This member closes the bottom of a machine guard's front, between two upright posts of 40 x 40 mm stainless tube in one welded frame. The posts' facing sides are at 0 and 225 mm; their front faces are flush, and a flat clear pane lies against the second post and, from 7 mm on, against this member. Its underside is level with the feet of the posts. Next to the first post a plastic side sheet fits over it with a notch 44 mm high, from 2 mm below that level to 42 mm above. Someone may lean or kick against it: take 500 N at mid-length, in any direction. The guard is wiped daily. One machine has one, so 20 a year.

The posts are 40 mm deep and the notch 44 mm high, so the same 40 x 40 x 2 mm tube fits both: flush in front for the pane, and 2 mm clear above and below in the notch. It is 304, like the frame it is welded into, and is sawn square to 225 mm.

Even with ends that could turn freely, 500 N in the middle makes 500 × 225/4 = 28,000 N·mm. On a section modulus of about 3,600 mm³ that is 8 MPa. Thinner tube would carry it too, but would be a second stock size and harder to weld.

The posts shut both ends, so a 4.5 mm hole in the middle of the rear wall lets the hot air out during welding. From the front the tube itself hides it.

The model, in CadQuery:

```python
"""Step rail."""

import cadquery as cq


class Span:
    """The room that a piece takes in the machine. The piece's origin is its middle."""

    def __init__(self, xs, ys, zs):
        (self.x0, self.x1), (self.y0, self.y1), (self.z0, self.z1) = sorted(xs), sorted(ys), sorted(zs)
        self.size = self.x1 - self.x0, self.y1 - self.y0, self.z1 - self.z0


BASE = Span((-280, 300), (332, 1470), (130, 598))
GUARD = Span((-445, 597), (0, BASE.y1), (710, 1750))
POST = 40
POST_WALL = 2
POST_CORNER = 3
FRONT_Y = (0, POST)
TOP_Z = (GUARD.z1 - POST, GUARD.z1)
END_RAIL = Span((GUARD.x0 + POST, GUARD.x1 - POST), FRONT_Y, TOP_Z)
CROSSBAR = Span((END_RAIL.x0, 332), FRONT_Y, (1180, 1180 + POST))
STEP_RAIL = Span((CROSSBAR.x1, END_RAIL.x1), FRONT_Y, (GUARD.z0, GUARD.z0 + POST))


def hollow_section(size, wall, corner):
    """A length of rectangular tube along x."""
    length, width, height = size
    outside = cq.Workplane("XY").box(length, width, height).edges("|X").fillet(corner)
    inside = (
        cq.Workplane("XY")
        .box(length, width - 2 * wall, height - 2 * wall)
        .edges("|X")
        .fillet(corner - wall)
    )
    return outside.cut(inside)


tube = hollow_section(STEP_RAIL.size, POST_WALL, POST_CORNER)

# vent for welding
vent = cq.Workplane("XZ", origin=(0, POST / 2, 0)).circle(4.5 / 2).extrude(POST_WALL)

result = tube.cut(vent)
```
